Each side of a log grab hangs on the loader by a hook rib. This piece is the rib's base and bolts to the carrier frame. Sizes are for one side: x out from the frame's middle, z up from the ground.

- Four M16 bolts at (x, z) = (460, 545), (460, 452), (418, 262), (418, 172) mm; nuts on the rear.
- A 15 mm rib is welded upright on the rear face. It covers x = 492 to 507 mm above z = 444, and 372 to 387 below z = 285, slanting between.
- A 20 mm doubler lies outside the rib, x = 507 to 527 mm, z = 448 to 586.
- The rib pulls rearward with 20 kN at z = 538 mm, pushes forward with the same at 238, and holds up 6 kN of weight.
- Room: z = 140 to 600 mm, x up to 600.
- One design for both sides; 300 a year; outdoors.

The piece has to spread a moment of 20 kN x 0.3 m = 6 kNm from a weld line into four bolts. A flat 10 mm plate of S355 does that, and the laser cuts outline and holes in one go. With no folds it can be turned over, so the same piece serves left and right.

Its outline follows the cranked rib instead of being a rectangle: 113 mm wide at the top, 87 mm at the bottom and set inward there. Large radii, 80 to 120 mm, join the two so that the step has no sharp corner. Outside the doubler, 8 mm of plate remain for the fillet weld.

The bolt centres lie about 31 mm from the rib's faces, which leaves room for a 30 mm washer and a socket. Holes are 17 mm.

The model, in FreeCAD:

```python
"""Bracket plate, drawn lying flat: X out from the frame's middle, Y up from the ground (z on the grab), Z through the thickness from its middle."""

import math

import FreeCAD as App
import Part
from FreeCAD import Vector

BOLT_HOLE = 17
UPPER_ROW, SECOND_ROW, THIRD_ROW, LOWER_ROW = 545, 452, 262, 172
HOOK_BOLT_X = 460
EYE_BOLT_X = 418
BRACKET_HOLES = [(HOOK_BOLT_X, UPPER_ROW), (EYE_BOLT_X, LOWER_ROW), (HOOK_BOLT_X, SECOND_ROW), (EYE_BOLT_X, THIRD_ROW)]
BRACKET_T = 10
BRACKET_TOP, BRACKET_BOTTOM = 590, 145
BRACKET = [(422, BRACKET_TOP, 6), (422, 430, 120), (360, 312, 80), (360, BRACKET_BOTTOM, 10), (447, BRACKET_BOTTOM, 10),
           (447, 215, 100), (535, 398, 100), (535, BRACKET_TOP, 10)]


def outline(*corners):
    """A polygon whose corners are rounded to the radius they carry."""
    points = [Vector(u, v, 0) for u, v, radius in corners]
    arcs = []
    for i, (u, v, radius) in enumerate(corners):
        corner = points[i]
        back = (points[i - 1] - corner).normalize()
        ahead = (points[(i + 1) % len(points)] - corner).normalize()
        half = back.getAngle(ahead) / 2
        setback = radius / math.tan(half)
        inward = (back + ahead).normalize()
        arcs.append((corner + back * setback,
                     corner + inward * (radius / math.sin(half) - radius),
                     corner + ahead * setback))
    edges = []
    for i, (start, middle, end) in enumerate(arcs):
        edges.append(Part.Arc(start, middle, end).toShape())
        edges.append(Part.LineSegment(end, arcs[(i + 1) % len(arcs)][0]).toShape())
    return Part.Wire(edges)


profile = Part.Face(outline(*BRACKET))
profile.translate(Vector(0, 0, -BRACKET_T / 2))
plate = profile.extrude(Vector(0, 0, BRACKET_T))

holes = [Part.makeCylinder(BOLT_HOLE / 2, BRACKET_T + 2, Vector(x, y, -BRACKET_T / 2 - 1)) for x, y in BRACKET_HOLES]
plate = plate.cut(holes)

result = plate
Part.show(result)
```
